The electronics in a spraying drone's nose stand in an open tray ahead of the frame's front cross tube, a box 40 mm long fore and aft and 55 mm high. Zero is the tube's centre. The tube has M4 threads on its centre line, at ±80 mm on top and ±44 mm underneath, and leads leave its front face up to 60 mm from the middle. A roof closes the tray at 31 mm up and is screwed down 110 mm ahead at ±139.5 mm and 160 mm ahead at ±80 mm. A camera housing hangs below, with its top 25 mm under zero, screws 80 mm ahead at ±62 mm and leads 107 mm ahead at ±60 mm. Inside go a circuit board of 64 x 128 mm and three sealed modules of 64 x 42 mm with screws 74 mm apart. Everything together weighs 1.6 kg, centred about 100 mm ahead, and sees 2 g. Some water may get in, and the frame slopes 11 degrees down toward the nose. Plan for 20,000 a year.

The tray hangs from one side of the tube like a shelf, so its grip decides the design. Tabs reach over the tube and lips reach under it, all 3.5 mm thick. The moment is 1.6 x 9.81 x 2 x 0.1 = 3.1 N m; over nearly 60 mm of height that is about 53 N forward on the tabs and 53 N back on the lips, or about 27 N on each of the four screws.

It is moulded in flame-retardant PC-ABS with 2.5 mm walls. Ribs carry the tabs' pull down into the floor. The lips lie slightly lower than the floor, so each hangs on a step with three short ribs. The tray slides on from the front.

Ten posts lift the board and modules 7.5 mm off the floor. That alone would not keep the foremost module dry: water runs down the slope to the front wall, 37 mm ahead of the holes for the camera housing's leads, and would stand about 7 mm deep before it reached them; nose-down flight could bring it up to the module. So two 4 mm drains go through the floor near that wall, 143 mm ahead at ±88 mm, just outboard of the camera housing. Water reaches them when it is little over 1 mm deep. A wide notch in the rear wall faces the tube's leads. Four bosses outside the walls take the roof's screws, and two 16 mm holes in the floor pass the camera housing's leads.

The part in CadQuery (millimetres):

```python
"""Nose tray. x runs aft and z up; the front cross tube's centre is at x = -345."""

from math import cos, radians, sin, tan
import cadquery as cq

SIDES = (-1, 1)
CORNERS = [(-1, -1), (-1, 1), (1, -1), (1, 1)]
DRAFT = 0.6
BOX_H = 55
BOX_TOP = BOX_H / 2
CROSS_X = -345
SHELL = 2.5
SEAM = 31
NOSE_FLOOR = -25
NOSE_TRAY = [((-501, 0, SEAM), (-100, 0, -3)), ((-366, 158, SEAM), (-26, 100, -4)), ((-486, 108, SEAM), (-70, 70, -4)), ((-366, 156, 2), (-26, 100, -80)),
             ((-367, 0, SEAM), (100, 0, -2)), ((0, 0, NOSE_FLOOR), (0, 0, -1)), ((0, 0, 60), (0, 0, 1))]
WALL_X = NOSE_TRAY[4][0][0]
NOSE_EARS = [(x, s * y) for x, y in ((-455, 139.5), (-505, 80)) for s in SIDES]
TRAY_SCREW_Y, LIP_SCREW_Y, TAB_T, CHIN_SCREWS = 80, 44, SEAM - BOX_TOP, [(-425, -62), (-425, 62)]
NOSE_BOARD_X = -408
NOSE_BOARD = (64, 128)
BOARD_INSET = 5
STANDOFF = 10
MODULES = {"Flight module": (-470, 0, 90), "Radio module": (-418, 92, 0), "Spray module": (-418, -92, 0)}
MODULE_EAR = 37


def pad(x0, x1, y0, y1, z0, z1, draft=0.0, r=0.0):
    """A block from z0 to z1 with corners of radius r; with draft it narrows toward z1."""
    outline = cq.Sketch().rect(abs(x1 - x0), abs(y1 - y0))
    if r:
        outline = outline.vertices().fillet(r)
    return (
        cq.Workplane("XY", origin=((x0 + x1) / 2, (y0 + y1) / 2, z0))
        .placeSketch(outline)
        .extrude(z1 - z0, taper=draft)
    )


def holes(points, d, z0, z1):
    """Round cutters of diameter d from z0 to z1."""
    return cq.Workplane("XY", origin=(0, 0, z0)).pushPoints(points).circle(d / 2).extrude(z1 - z0)


def faceted(facets, r, inset=0.0):
    """A convex skin with its edges rounded by r, moved inward by inset; each facet is mirrored in y."""
    core = cq.Workplane("XY").box(1200, 1200, 1200)
    for (x, y, z), (nx, ny, nz) in facets:
        for s in SIDES if ny else (1,):
            n = cq.Vector(nx, s * ny, nz).normalized()
            plane = cq.Plane(cq.Vector(x, s * y, z) - n * r, normal=n)
            core = core.cut(cq.Workplane(plane).box(4000, 4000, 4000, centered=(True, True, False)))
    core = core.solids()
    return core.union(core.shell(r - inset))


def tray_ribs(y, length):
    """They carry the tabs' pull down into the floor"""
    near, far = WALL_X - 2.2, WALL_X - length
    spread = (SEAM - NOSE_FLOOR) * tan(radians(DRAFT))
    side = (
        cq.Workplane("XZ")
        .polyline([(near, SEAM - 1), (near, NOSE_FLOOR + 7), (near - 6, NOSE_FLOOR + 1), (far - 2, NOSE_FLOOR + 1), (far - 2, NOSE_FLOOR + 5)])
        .close()
        .extrude(150, both=True)
    )
    return [
        pad(far - spread, WALL_X + spread, s * y - 0.6 - spread, s * y + 0.6 + spread, NOSE_FLOOR, SEAM, DRAFT).intersect(side)
        for s in SIDES
    ]


NOSE_POSTS = [(NOSE_BOARD_X + a * (NOSE_BOARD[0] / 2 - BOARD_INSET), b * (NOSE_BOARD[1] / 2 - BOARD_INSET)) for a, b in CORNERS]
MODULE_POSTS = [(x + s * MODULE_EAR * cos(radians(a)), y + s * MODULE_EAR * sin(radians(a))) for x, y, a in MODULES.values() for s in SIDES]
CHIN_WAYS = [(-452, -60), (-452, 60)]
NOSE_DRAINS = [(-488, -88), (-488, 88)]  # at the floor's low end, outboard of the chin

tray = faceted(NOSE_TRAY, 8).intersect(
    cq.Workplane("XY", origin=(0, 0, -100)).box(2400, 2400, SEAM + 100, centered=(True, True, False))
)

# ears
for x, y in NOSE_EARS:
    tray = tray.union(pad(x - 5.2, x + 5.2, y - 5.2, y + 5.2, SEAM, SEAM - 10, 1, 2.8))
tray = tray.cut(holes(NOSE_EARS, 2.8, SEAM, SEAM - 10))

# Tabs over the cross tube and lips under it, and a notch in line with its cable slots.
for s in SIDES:
    tray = tray.union(pad(CROSS_X + 9, WALL_X - 2, s * (TRAY_SCREW_Y - 13), s * (TRAY_SCREW_Y + 11.5), SEAM, BOX_TOP, 1, 1.5))
    tray = tray.union(pad(CROSS_X + 9, WALL_X - 3.2, s * (LIP_SCREW_Y - 11), s * (LIP_SCREW_Y + 11), -BOX_TOP, -BOX_TOP - TAB_T, 1, 1.5))
    # the lip hangs below the floor, on a step with three ribs
    tray = tray.union(pad(WALL_X - 0.9, WALL_X - 3.4, s * (LIP_SCREW_Y - 12), s * (LIP_SCREW_Y + 12), -17, -BOX_TOP, 1))
    for y in (-9, 0, 9):
        rib_y = s * LIP_SCREW_Y + y
        tray = tray.union(pad(WALL_X - 2, WALL_X - 28, rib_y - 1.1, rib_y + 1.1, -17, -BOX_TOP - TAB_T, 1))
tray = (
    tray.cut(holes([(CROSS_X, s * TRAY_SCREW_Y) for s in SIDES], 4.5, BOX_TOP, SEAM))
    .cut(holes([(CROSS_X, s * LIP_SCREW_Y) for s in SIDES], 4.5, -BOX_TOP, -BOX_TOP - TAB_T))
    .cut(pad(WALL_X - 9, WALL_X + 5, 14 - TRAY_SCREW_Y, TRAY_SCREW_Y - 14, SEAM, -16, 3))
)

# inside
tray = tray.cut(faceted(NOSE_TRAY, 8, SHELL))
for rib in tray_ribs(TRAY_SCREW_Y - 11.5, 74):
    tray = tray.union(rib)

# standoffs
posts = NOSE_POSTS + MODULE_POSTS
tray = tray.union(
    cq.Workplane("XY", origin=(0, 0, NOSE_FLOOR + 1))
    .pushPoints(posts)
    .circle(3 + (STANDOFF - 1) * tan(radians(1)))
    .extrude(STANDOFF - 1, taper=1)
).cut(holes(posts, 2.3, NOSE_FLOOR + STANDOFF, NOSE_FLOOR + 1.5))

for points, d in ((CHIN_SCREWS, 3.9), (CHIN_WAYS, 16), (NOSE_DRAINS, 4)):
    tray = tray.cut(holes(points, d, NOSE_FLOOR, NOSE_FLOOR + SHELL))

result = tray
```
